This cover closes the suction duct of a window cleaning robot and carries the fan. Positions (x, y) are in mm from the fan's axis and heights from the cover's underside. "Twice" means also with both signs changed.

- Duct wall with foam gasket, twice: (-26.2, 36), (-26.2, 93), (-42, 93), (-42, 16), (-14, -18).
- Base bosses for 2.9 mm screws, twice: (-34, 98.7), (-47.5, 62), (-47.5, 22), (-3.5, 41), (45, 3).
- Beside the plate, twice: a gear cover, 46.4 mm round at (0, 73), and a 27.7 mm drive motor along x = 38.6, from y = 28.2 up; only its 10 mm rear boss and its shaft reach down to y = 24.7.
- The fan housing stands on top, within 43 mm of the axis. Its ears, for 2.9 mm screws, lie 12.5 mm above its foot, twice: (37, 16.5), (-20.7, 38.9). Its 1.8 mm locating pins, twice: (29.1, 20.4); their distance scatters by 0.4 mm.
- The impeller's 24.4 mm neck turns in the inlet and must not touch.
- Circuit board, underside at 9 mm, 2.2 mm screws at (38.5, -47.5) and (38.5, -86).
- Pressure tube, bore 5 mm, at (33.7, -76).
- Suction 3.4 kPa; damp air.
- 100,000 a year.

Everything here meets a flat plate, so the cover is a 2 mm ABS plate with its bosses moulded on. Ten screws around the duct press it on the gasket. The inner edges of the two arms have no screws, so three ribs, 1.5 mm high, cross each arm to stiffen it against the foam.

The inlet is 25.4 mm wide and leaves 0.5 mm around the impeller's neck. To keep that gap, one locating pin stands in a 1.9 mm hole. The other stands in a slot 2.7 mm long that points at the hole. It gives 0.45 mm each way, more than the pins' scatter, and still stops the housing from turning. Half of the scatter, 0.2 mm, and 0.05 mm of play in the hole can shift the neck, which leaves about 0.25 mm at the narrowest.

Four bosses rise 12.5 mm to the fan housing's ears, and two rise 7 mm to the board. Their screw holes are cored. A 5.2 mm spigot with a 2.4 mm hole takes the pressure tube, which stretches over it.

The part in CadQuery (millimetres):

```python
"""Duct cover, drawn at its height in the robot: its underside is at z = 37. The pins of the hood (the fan housing) stand in a hole and in a slot that points at it, which takes up the scatter of their distance."""

import math
import cadquery as cq

WALL = 2.0
DRAFT = 0.7  # degrees, on the bosses and the spigot's hole
SCREW_PILOT = 2.3
SCREW_CLEAR = 3.2
BOSS_D = 6.2
SMALL_PILOT = 1.75
SMALL_BOSS_D = 4.6
LEAD_IN = 0.4
DECK_Z = 37
COVER_TOP_Z = DECK_Z + WALL
COVER_EDGE = [(51.5, 21), (15, 21), (0, 44.5), (-24.3, 44.5), (-24.3, 94), (-30, 102.3), (-38.5, 102.3), (-44, 94), (-44, 72), (-51.5, 66)]  # half of the cover's outline
COVER_SCREWS = [(-34, 98.7), (-47.5, 62), (-47.5, 22), (-3.5, 41), (45, 3)]  # of one half
INLET_D = 22
NECK_WALL = 1.2
NECK_GAP = 0.5
HOOD_Z = 51.5
HOOD_EARS = [(40.5, 24), (44, 118)]
HOOD_PIN_ANGLE = 35
HOOD_PIN_HOLE, HOOD_SLOT_L, HOOD_LUG_D = 1.9, 2.7, 6  # in the duct cover
SCROLL_R = 34.5
SCROLL_GROWTH = 5
SCROLL_START = 55
SCROLL_SWEEP = 100
TAP_AT = (33.7, -76)
TAP_D = 5.2
MAIN_Z = 46
MAIN_BOSSES = [(38.5, -47.5), (38.5, -86)]


def both_ends(points):
    """The inside repeats after half a turn about the fan's axis."""
    return [*points, *[(-x, -y) for x, y in points]]


def peg(at, d, z0, z1, angle=DRAFT):
    """A boss or a cored hole, d across at z0, narrowing toward z1."""
    high = abs(z1 - z0)
    return cq.Workplane(obj=cq.Solid.makeCone(d / 2, d / 2 - high * math.tan(math.radians(angle)), high, cq.Vector(*at, z0), cq.Vector(0, 0, z1 - z0)))


def pilot(at, d, z0, z1):
    """A cored hole with a lead-in at its mouth z0."""
    return peg(at, d + 0.05, z0, z1, 0.55).union(peg(at, d + 2 * LEAD_IN, z0, z0 + math.copysign(LEAD_IN, z1 - z0), 45))


def polar(r, degrees):
    return (r * math.cos(math.radians(degrees)), r * math.sin(math.radians(degrees)))


HOOD_SCREWS = both_ends([polar(*ear) for ear in HOOD_EARS])
HOOD_PINS = both_ends([polar(SCROLL_R + WALL / 2, HOOD_PIN_ANGLE)])


def scroll(plane, grow):
    """Plan of the fan's room, or of its wall: two half scrolls, which widen toward their outlets."""
    r = SCROLL_R + grow
    sweep = SCROLL_SWEEP + 2 * grow
    cx, cy = polar(-SCROLL_GROWTH, SCROLL_START)

    def lobe(degrees):
        x, y = polar(r + SCROLL_GROWTH, degrees)
        return (cx + x, cy + y)

    tip = lobe(SCROLL_START + sweep)
    end = math.degrees(math.atan2(tip[1], tip[0]))
    middle = lobe(SCROLL_START + sweep / 2)
    outline = plane.moveTo(*polar(r, SCROLL_START))
    for side in (1, -1):
        outline = (
            outline
            .threePointArc((side * middle[0], side * middle[1]), (side * tip[0], side * tip[1]))
            .lineTo(*polar(side * r, end))
            .threePointArc(polar(side * r, (end + SCROLL_START + 180) / 2), polar(-side * r, SCROLL_START))
        )
    return outline.close()


deck = cq.Workplane("XY", origin=(0, 0, DECK_Z))
cover = (
    deck.polyline(both_ends(COVER_EDGE)).close().extrude(WALL)
    .edges("|Z").fillet(3)
    .union(scroll(deck, WALL + 0.5).extrude(WALL))
    .union(deck.pushPoints(HOOD_PINS).circle(HOOD_LUG_D / 2).extrude(WALL))
)

# stiffening ribs over the duct
cover = cover.union(
    cq.Workplane("XY", origin=(0, 0, COVER_TOP_Z))
    .pushPoints(both_ends([(-34.5, y) for y in (47, 55, 65)]))
    .rect(17, 1.2)
    .extrude(1.5)
)

for at in HOOD_SCREWS:
    cover = cover.union(peg(at, BOSS_D + 0.3, COVER_TOP_Z, HOOD_Z))
    cover = cover.cut(pilot(at, SCREW_PILOT, HOOD_Z, COVER_TOP_Z))
for at in MAIN_BOSSES:
    cover = cover.union(peg(at, SMALL_BOSS_D + 0.3, COVER_TOP_Z, MAIN_Z))
    cover = cover.cut(pilot(at, SMALL_PILOT, MAIN_Z, COVER_TOP_Z))
cover = cover.union(peg(TAP_AT, TAP_D, COVER_TOP_Z, COVER_TOP_Z + 3, 2))
cover = cover.cut(peg(TAP_AT, 2.4, DECK_Z, MAIN_Z))

inlet_d = INLET_D + 2 * (NECK_WALL + NECK_GAP)
cover = (
    cover
    .cut(deck.pushPoints(both_ends(COVER_SCREWS)).circle(SCREW_CLEAR / 2).extrude(WALL))
    .cut(deck.pushPoints(HOOD_PINS[:1]).circle(HOOD_PIN_HOLE / 2).extrude(WALL))
    .cut(deck.pushPoints(HOOD_PINS[1:]).slot2D(HOOD_SLOT_L, HOOD_PIN_HOLE, HOOD_PIN_ANGLE).extrude(WALL))
    .cut(deck.circle(inlet_d / 2).extrude(WALL))
    .cut(peg((0, 0), inlet_d + 2 * LEAD_IN, COVER_TOP_Z, COVER_TOP_Z - LEAD_IN, 45))
)

result = cover
```
